- Floor of a robot gripper's case; everything that holds the paper hangs from it.
- Origin: tool axis. In mm.
- Four posts above, at (±288, ±323), M12. Case panels' inner faces: x = ±308, y = ±343.
- Two slides below, 70 wide, along x = ±335. M8 at ±15 across each: at y = 0 and 300 left (−x), 0 and −300 right.
- On top, M6: regulators (±200, −283), valve (−111, −201) and (−69, −201), hub (−190, −130) and (40, −130).
- Roller cylinder, centre (152, 96): M6, 70 × 60 apart. Its 96 × 42 body hangs through and can enter only sideways, from −x.
- Sensor (−194, −210) and nozzle (−240, −230), M16 × 1.5. The slides' cables pass down near (30, 150) and (−150, 10).
- Load: 1,250 N on each slide, up to 690 out.
- 500 a year.

Each slide overhangs its outer screws by 390 mm, so 1,250 N pries on the deck with 490 Nm. Those screws therefore press down with about 2,900 N. They lie close to a corner post: only 27 mm separates the slide's middle from the post's face, so the plate hardly bends there. The slide's inner end pushes up with about 1,600 N, midway between two posts, and there the plate bends most. Taken as a beam on those posts, 646 mm apart, it carries 230 Nm in the middle, where the ear widens it. Just past the left ear's end, 40 mm on, only 80 mm is left beside the large window, and that carries 200 Nm. That makes about 105 MPa, under half of what 6061-T6 yields at.

I use 12 mm 6061 plate. It gives the M6 screws at least ten turns, so the units on top screw straight in. The outline is a 616 × 686 mm rectangle with an ear on each side for the slides, out to x = ±375.

A large window fills the middle, where little load runs. The slides' cables pass down through it. With the small one beside it, it takes off about 4.5 kg. A 44 mm slot leads from it to the roller cylinder's place, so the body slides in sideways and drops onto its flange.

The outline and windows are laser-cut; the holes are then drilled and tapped, and the plate is powder-coated with its threads plugged.

The part in FreeCAD (millimetres):

```python
"""Gripper deck."""

import math
import FreeCAD as App
import Part
from FreeCAD import Vector

CLEAR = {3: 3.4, 4: 4.5, 5: 5.5, 6: 6.6, 8: 9, 10: 11, 12: 13.5, 16: 17.5, 20: 22, 24: 26}
CASE_X, CASE_Y, DECK_T, POST, PANEL_T = 310, 345, 12, 40, 2
RAIL_X = 335


def grid(dx, dy, x=0, y=0):
    """The corners of a rectangle, or the ends of a line."""
    return sorted({(x + i * dx / 2, y + j * dy / 2) for i in (-1, 1) for j in (-1, 1)})


def outline(points):
    """A face through square corners (x, y) or (x, y, radius)."""
    corners = [Vector(p[0], p[1], 0) for p in points]
    ends, arcs = [], []
    for i, p in enumerate(points):
        corner = corners[i]
        if len(p) == 2:
            ends.append((corner, corner))
            arcs.append(None)
            continue
        radius = p[2]
        back = (corners[i - 1] - corner).normalize() * radius
        ahead = (corners[(i + 1) % len(corners)] - corner).normalize() * radius
        middle = corner + (back + ahead) * (1 - math.sqrt(0.5))
        ends.append((corner + back, corner + ahead))
        arcs.append(Part.Arc(corner + back, middle, corner + ahead).toShape())
    edges = []
    for i, arc in enumerate(arcs):
        if arc:
            edges.append(arc)
        edges.append(Part.LineSegment(ends[i][1], ends[(i + 1) % len(ends)][0]).toShape())
    return Part.Face(Part.Wire(edges))


def oblong(x0, x1, y0, y1, radius):
    return [(x0, y0, radius), (x1, y0, radius), (x1, y1, radius), (x0, y1, radius)]


POST_X, POST_Y = CASE_X - PANEL_T - POST / 2, CASE_Y - PANEL_T - POST / 2
POSTS = grid(2 * POST_X, 2 * POST_Y)
RAIL_BOLTS = grid(30, 300, 0, 150)  # along a rail, which runs toward +y on the left and -y on the right
MANIFOLD_AT, HUB_AT = (0, 62 - CASE_Y), (-75, -130)
MANIFOLD_BOLTS, DUMP_BOLTS, HUB_BOLTS, ROLLER_BOLTS = grid(400, 0), grid(42, 0, -90, 82), grid(230, 0), grid(70, 60)
SENSOR_AT, NOZZLE_AT, ROLLER_AT = (-194, -210), (-240, -230), (152, 96)
ROLLER_SLOT = [(ROLLER_AT[0] + x, ROLLER_AT[1] + y, r) for x, y, r in ((-57, -22, 5), (49, -22, 3), (49, 22, 3), (-57, 22, 5), (-57, 46, 10), (78, 46, 30))]  # the cylinder comes in along it
ROLLER_WINDOW = [(-230, -60, 30), (ROLLER_SLOT[0][0], -60, 30), *ROLLER_SLOT, (ROLLER_SLOT[-1][0], 270, 30), (-230, 270, 30)]

edge = []
for s in (1, -1):
    edge += [
        (s * (PANEL_T - CASE_X), s * (PANEL_T - CASE_Y)),
        (s * (RAIL_X + 40), s * (PANEL_T - CASE_Y), 10),
        (s * (RAIL_X + 40), s * 40, 10),
        (s * (CASE_X - PANEL_T), s * 40, 10),
    ]
windows = [ROLLER_WINDOW, oblong(185, 250, -180, 10, 30)]

# through holes (x, y, d); tapped holes have the thread's outer diameter
holes = [(x, y, CLEAR[12]) for x, y in POSTS]
holes += [(s * (RAIL_X - u), -s * v, CLEAR[8]) for s in (1, -1) for u, v in RAIL_BOLTS]
for at, bolts in ((MANIFOLD_AT, MANIFOLD_BOLTS + DUMP_BOLTS), (HUB_AT, HUB_BOLTS), (ROLLER_AT, ROLLER_BOLTS)):
    holes += [(at[0] + u, at[1] + v, 6) for u, v in bolts]
holes += [(x, y, 16) for x, y in (SENSOR_AT, NOZZLE_AT)]

deck = outline(edge).extrude(Vector(0, 0, DECK_T))
cutters = [outline(w).extrude(Vector(0, 0, DECK_T)) for w in windows]
cutters += [Part.makeCylinder(d / 2, DECK_T, Vector(x, y, 0)) for x, y, d in holes]

result = deck.cut(cutters)
Part.show(result)
```
